Under each rotor of a spraying drone, liquid from one hose must pass an anti-drip valve and then divide to two spray tubes. This piece joins them and carries the tubes. Datum: the tubes' axis where the vertical inlet crosses it; mm.

1. Above: a rubber stem with a 12 bore whose end is at z 13, and inside it a hose of 8 x 6, crimped on.
2. Left and right: steel tubes 12 x 1.2 whose ends stand 9 from the middle. Each has a shallow notch across its underside, 4 from the end.
3. Below: an M14 x 1.5 valve seated at z -16. Its nose, 8.2 across and ending 25 above that seat, must seal in the inlet by the valve's own O-ring; liquid leaves it sideways.
4. Pressure: 5 bar, with pesticides.
5. Tubes must come out for cleaning.
6. 4,000 a year.

Everything here is a passage or a seat, so I mould the tee in glass-filled nylon, with sliding cores for the four ways. Only the M14 thread and the small screw holes are cut afterwards.

A barbed spigot 13 mm across stretches the 12 mm stem. Above it a narrower tail, 6.8 mm over its barbs, takes the hose and its ferrule.

Each tube slides 33 mm into the body, which steadies it against knocks. The core's draft widens this bore from 12.2 mm to 12.9 mm at the mouth, so a tube can tip about 1° before the body stops it. Inside stands a small spigot for a 7 x 1.5 O-ring that seals in the tube's bore, so the outside of the tube needs no finish. At 5 bar the push on a tube is only 0.5 MPa x 72 mm² = 36 N. A thin screw across the notch holds that and comes out for cleaning. The lug round each screw is parted by a window, so the screw is held on both sides of the tube.

CAD program (CadQuery, mm):

```python
"""Bar tee."""

from math import radians, tan
import cadquery as cq

LEAD_IN = 0.5
DRAFT = 1
DIE_DRAFT = 2
STEM_BORE = 12
TEE_D, TEE_L, TEE_WAY, TEE_NECK, TEE_SPIGOT, TEE_BOSS, BAR_START = 16, 84, 10, 13, 14, (20, 16), 9
SPIGOT_BARB = STEM_BORE + 1  # the tee's spigot stretches the rubber stem
VALVE_THREAD = 14
VALVE_CORE = 12.5
VALVE_DEPTH = 9
VALVE_NOSE = (8.2, 25)
BAR_D = 12
COTTER_AT = (4, 6.9)
COTTER_LUG = (6.6, 16)
COTTER_PILOT = 2.3
COTTER_WINDOW = (14.9, 7.6)
SEAL_SHOULDER = (9.3, 3)
SEAL_SPIGOT = (7.2, 7)
SEAL_WAY = 4
BARB = (6.8, 12)
SIDES = (1, -1)


def turned(*profile):
    """A solid of revolution about z, from (radius, z) corners."""
    return cq.Workplane("XZ").polyline(profile).close().revolve(360, (0, 0, 0), (0, 1, 0))


def bar_seat(depth, way):
    """The room for a bar tube's end round the seal's spigot, and the way through the spigot; z = 0 is the seat's floor."""
    (shoulder, low), (spigot, high), seat, lean = SEAL_SHOULDER, SEAL_SPIGOT, BAR_D / 2 + 0.1, tan(radians(0.6 * DRAFT))
    corners = [
        (0, -way),
        (SEAL_WAY / 2 - (way + high) * lean, -way),
        (SEAL_WAY / 2, high),
        (spigot / 2 - (high - low) * lean, high),
        (spigot / 2, low),
        (shoulder / 2 - low * lean, low),
        (shoulder / 2, 0),
        (seat, 0),
        (seat + depth * lean, depth),
        (0, depth),
    ]
    profile = (
        cq.Sketch()
        .polygon([*corners, corners[0]])
        .vertices(cq.selectors.NearestToPointSelector((spigot / 2, low, 0)))
        .fillet(0.4)
    )
    return cq.Workplane("XZ").placeSketch(profile).revolve(360, (0, 0, 0), (0, 1, 0))


def tee_cores(mouth_d):
    """The tee's ways: the well of the anti-drip valve (M14 x 1.5), whose nose seals in the inlet; the barb's bore; and one to each bar tube."""
    top, foot = TEE_NECK + TEE_SPIGOT, -TEE_BOSS[1]
    roof, tip = TEE_WAY / 2 + 0.4, top + BARB[1]
    side = bar_seat(TEE_L / 2 - BAR_START + 1, BAR_START).translate((0, 0, BAR_START))
    well = turned(
        (0, top - 2),
        (VALVE_NOSE[0] / 2 - 0.2, top - 2),
        (VALVE_NOSE[0] / 2 + 0.1, roof),
        (roof, roof),
        (VALVE_CORE / 2, -3),
        (VALVE_CORE / 2, foot + VALVE_DEPTH + 0.5),
        (mouth_d / 2, foot + VALVE_DEPTH),
        (mouth_d / 2, foot - 1),
        (0, foot - 1),
    )
    bore = turned((0, top - 3), (1.85, top - 3), (2, tip), (2, tip + 1), (0, tip + 1))
    return [well, bore, *(side.rotate((0, 0, 0), (0, 1, 0), 90 * s) for s in SIDES)]


def cotter_lug(span):
    d, long = COTTER_LUG
    height = d + LEAD_IN
    return cq.Workplane("XZ").slot2D(span + height, height).extrude(long / 2, both=True, taper=DIE_DRAFT)


def cotter_windows():
    """They part each of the tee's lugs into two ears, between which the screw crosses the tube."""
    window = cq.Sketch().rect(COTTER_WINDOW[1], COTTER_WINDOW[1]).vertices().fillet(1)
    tube = cq.Workplane("YZ").workplane(offset=-TEE_L / 2).circle(BAR_D / 2 - LEAD_IN).extrude(TEE_L)
    return (
        cq.Workplane("XY")
        .workplane(offset=-TEE_BOSS[1])
        .pushPoints([(side * COTTER_WINDOW[0], 0) for side in SIDES])
        .placeSketch(window)
        .extrude(TEE_BOSS[1] - BAR_D / 3, taper=DRAFT)
        .cut(tube)
    )


TEE_COTTERS = [(side * (BAR_START + COTTER_AT[0]), -COTTER_AT[1]) for side in SIDES]


def barbs(d, start, length):
    """The outline of a hose tail with two barbs."""
    r, step = d / 2, length / 8
    teeth = [corner for k in (2, 5) for corner in ((r, start + k * step), (r - 0.4, start + (k + 1) * step), (r, start + (k + 1) * step))]
    return [(r, start), *teeth, (r, start + 7 * step), (r - 0.4, start + length)]


def bar_tee(mouth_d):
    top, (boss, deep) = TEE_NECK + TEE_SPIGOT, TEE_BOSS
    stem = turned(
        (0, -deep),
        (boss / 2, -deep),
        (boss / 2, -5),
        (TEE_D / 2 + 0.5, -2),
        (TEE_D / 2 - 0.7, TEE_NECK),
        *barbs(SPIGOT_BARB, TEE_NECK, TEE_SPIGOT),
        *barbs(BARB[0], top, BARB[1]),
        (0, top + BARB[1]),
    )
    tee = (
        cq.Workplane("YZ")
        .workplane(offset=-TEE_L / 2)
        .circle(TEE_D / 2)
        .extrude(TEE_L)
        .union(stem)
        .union(cotter_lug(2 * TEE_COTTERS[0][0]).translate((0, 0, -COTTER_AT[1])))
        .cut(cotter_windows())
    )
    for way in tee_cores(mouth_d):
        tee = tee.cut(way)
    return tee


pilots = cq.Workplane("XZ").pushPoints(TEE_COTTERS).circle(COTTER_PILOT / 2).extrude(COTTER_LUG[1], both=True)

result = bar_tee(VALVE_THREAD).cut(pilots)
```
